Four posts hold the lid of a small quadcopter 30 mm above its floor plate. Design the post; all four should be the same piece.

An M3 screw enters each end on the axis, reaching 3.8 mm in at the floor and 4.5 mm at the lid. The front posts stand with their axis 3.2 mm from the face of an upright camera plate, and must not touch it however they end up turned. Whoever tightens the screws needs to hold the post with a small spanner. If the craft lands upside down on one corner, a post takes about 185 N along its length. Weight counts. That makes 8,000 a year.

Hexagon bar gives the spanner its flats without milling. With 5 mm across flats the corners reach 2.9 mm from the axis and clear the camera plate by 0.3 mm at any angle. Bar of 5.5 mm would reach 3.18 mm and practically touch.

The post is sawn from 6061 aluminium, then faced, drilled and tapped at each end. The M3 thread is 5.5 mm deep, which takes the longer screw with 1 mm to spare, and the drill goes to 6.5 mm.

Between the ends the bar is turned down to 4 mm to save weight. The hexagon is kept for 6.5 mm at each end, so the drilled hole never runs under the thin part. A 1.5 mm cone joins the two. On the solid waist, 185 N over 12.6 mm² is 15 MPa, far below yield.

The model, in CadQuery:

```python
"""Standoff."""

import math
import cadquery as cq

M3 = 3
STANDOFF_L, STANDOFF_AF, STANDOFF_HEX, STANDOFF_WAIST, STANDOFF_CONE = 30, 5, 6.5, 4, 1.5
STANDOFF_THREAD = 5.5


def turned(profile):
    """A round piece from its section (radius, z)."""
    return cq.Workplane("XZ").polyline(profile).close().revolve(360, (0, 0, 0), (0, 1, 0))


corner, waist = STANDOFF_AF / math.sqrt(3) + 0.1, STANDOFF_WAIST / 2
half = [(0, 0), (corner - 0.4, 0), (corner, 0.4), (corner, STANDOFF_HEX), (waist, STANDOFF_HEX + STANDOFF_CONE)]
hexagon = cq.Workplane("XY").polygon(6, 2 * STANDOFF_AF / math.sqrt(3)).extrude(STANDOFF_L)
standoff = turned(half + [(r, STANDOFF_L - z) for r, z in reversed(half)]).intersect(hexagon)
for end in (">Z", "<Z"):
    standoff = (
        standoff
        .faces(end).workplane(origin=(0, 0, 0)).hole(M3, STANDOFF_THREAD)
        .faces(end).workplane(origin=(0, 0, 0)).hole(2.5, STANDOFF_THREAD + 1)
    )

result = standoff
```
